- Closes the upper front of a booklet maker between two side walls, and keeps dropped staples off the mains sockets lower down.
- Datum: the panel's front plane, the machine's middle and the floor.
- Side walls: inner faces 404 mm apart; their front edges stand 64 mm ahead of the front plane.
- Two posts behind the panel have M4 nuts 190 mm each side of the middle, at heights of 410 and 601 mm.
- The socket panel below lies in the same plane and ends at 398 mm.
- The paper bed starts above, 2 mm ahead of the front plane, with its underside at 734 mm, and slopes down to the rear at 50 degrees.
- The in-feed rail ahead of the bed has a front lip that hangs down to 702 mm, 69 mm ahead of the front plane.
- A sensor cable passes through 130 mm left of the middle, seen from the front, 700 mm up, in a grommet for a 30 mm hole. Its sensor, 38 x 12 x 16 mm, hangs under the in-feed rail on two M3 nuts, and goes endways through the grommet's 26 mm bore.
- It comes off from the front for service. No working load; dry room.
- 300 a year.

This is a cover without a working load, so 1.2 mm DC01 steel is enough, laser-cut, bent once and powder coated.

It is 402 mm wide, which leaves 1 mm at each wall for paint and for lifting it out. Its top edge, at 726 mm, stays clear of the paper bed: over the panel's rear face the sloping underside is down to 730 mm, which leaves 4 mm upright and 2.6 mm square to the bed. The lower edge is bent forward into a ledge whose top is 400 mm up. The ledge closes the joint with the socket panel and reaches 49 mm out over the sockets, still 15 mm behind the walls' front edges. One piece does both jobs, and the bend stiffens the lower edge.

Four 4.5 mm holes meet the posts' nuts, so the panel comes off from the front with a screwdriver, and a 5.5 mm spanner for the sensor. The cable runs through a closed hole, so first take the sensor off its nuts and free its cable from the rail. The panel doesn't pull straight out, as its top edge stands 24 mm higher than the bottom of the in-feed rail's lip: draw it 8 mm forward, clear of the socket panel's screw heads, lower it 30 mm, pass the sensor back through the grommet, and then take the panel out. The lower pair sits 10 mm above the ledge, clear of the bend. The 30 mm hole takes the cable's grommet. Above the upper screws 125 mm of sheet stands free; I accept that, as nothing bears on it.

CAD program (OpenSCAD, mm):

```openscad
// Upper panel. The floor is z = 0 and the machine's middle y = 0; the front plane is x = -160, and -x points at the operator.

$fn = 96;

PANEL = 1.2;
CLEAR_M4 = 4.5;
FIX = 12;
SIDES = [1, -1];
INSIDE = 404;
HALF = INSIDE / 2;
FRONT_X = -160;
FRONT_TOP = 726;
LEDGE_X = -209;
LEDGE_Z = 400;
POST_Z = 393;
PANEL_FIX = [-208, -17, 17, 208];
GROMMET_D = 30;
PANEL_GROMMET = [130, 700];
eps = 0.01;

// Points of an arc about c, from angle a to angle b
function arc(c, r, a, b, n = $fn / 4) =
    [for (i = [0 : n]) let (t = a + (b - a) * i / n) c + r * [cos(t), sin(t)]];

// The folded sheet, with its bend
module sheet() {
    bend = [FRONT_X - PANEL, LEDGE_Z + PANEL];
    rotate([90, 0, 0])
        linear_extrude(height = INSIDE - 2, center = true)
            polygon(concat(
                [[FRONT_X + PANEL, FRONT_TOP]],
                arc(bend, 2 * PANEL, 0, -90),
                [[LEDGE_X, LEDGE_Z - PANEL], [LEDGE_X, LEDGE_Z]],
                arc(bend, PANEL, -90, 0),
                [[FRONT_X, FRONT_TOP]]
            ));
}

// A hole through the front at p = [y, z]
module front_hole(p, d) {
    translate([FRONT_X - eps, p[0], p[1]])
        rotate([0, 90, 0])
            cylinder(d = d, h = PANEL + 2 * eps);
}

difference() {
    sheet();

    // Fixing holes and the grommet hole
    for (side = SIDES, i = [2, 3])
        front_hole([side * (HALF - FIX), POST_Z + PANEL_FIX[i]], CLEAR_M4);
    front_hole(PANEL_GROMMET, GROMMET_D);
}
```
